Design the seat for the safety sensor that tells a shredder's control whether its tilting hopper is shut. The rotor may run only when it is.

The sensor is 26 wide, 56 long and 22 high. An M12 stud, 16 long, stands out of its underside and takes a thin nut 6 high. The cable plugs into the stud's end.

- The stud's axis lies 25 out from the outer face of the left rear wall, a steel plate 25 thick.
- The sensor's long side runs front to back and rises 19.5° to the rear, parallel to the hopper's underside.
- With the hopper shut, the magnet's face is 27 above the sensor's seat, which leaves 5 to the sensor.
- A sheet cover closes the space 88 out from the wall.
- The sensor weighs 60 g, but the wall shakes when lumps are cut.

40 a year.

What matters here is position: the sensor must stay parallel to the magnet with 5 mm between them. The load is only 60 g, so a plain tab of S235, laser-cut and welded by one edge to the wall, is enough. It is set at the 19.5° slope when it is welded, so the blank stays flat.

The thickness is 8. The 16 mm stud then has 8 left below, enough for the 6 mm nut. A 12 mm tab would leave 4, and the nut wouldn't get its full thread.

The tab is 50 wide along the wall, which gives the sensor support over most of its 56 mm and makes a long weld against shaking. It reaches 43 out, well inside the cover at 88.

The hole is 13.5, so the sensor can be shifted a little before the nut is tightened. The two free corners are rounded to 6.

The part in build123d (millimetres):

```python
"""Sensor tab, drawn level about the stud's axis, with the sensor's seat at z = 0. The wall's outer face lies at x = 25."""

from build123d import *

SIDE_X = 700
CLEAR = {4: 4.5, 5: 5.5, 6: 6.6, 8: 9, 10: 11, 12: 13.5, 16: 17.5, 20: 22, 24: 26}
SENSOR_X = -725
SENSOR_TAB_T = 8
CUT = Mode.SUBTRACT


def outline(points, holes=()):
    """A sketch through corners (u, v) or (u, v, radius), less holes (diameter, centres)."""
    corners = [p[:2] for p in points]
    area = sum(a[0] * b[1] - a[1] * b[0] for a, b in zip(corners, corners[1:] + corners[:1]))
    with BuildSketch() as sketch:
        Polygon(*(corners if area > 0 else corners[::-1]), align=None)
        for u, v, radius in (p for p in points if len(p) == 3):
            fillet(sketch.vertices().sort_by_distance((u, v, 0))[0], radius)
        for d, centres in holes:
            with Locations(*centres):
                Circle(d / 2, mode=CUT)
    return sketch.sketch


def plan(points, holes=(), z=0):
    return Plane.XY.offset(z) * outline(points, holes)


root = -SIDE_X - SENSOR_X
with BuildPart() as part:
    extrude(plan([(root, -25), (root, 25), (-18, 25, 6), (-18, -25, 6)], [(CLEAR[12], [(0, 0)])]), -SENSOR_TAB_T)

result = part.part
```
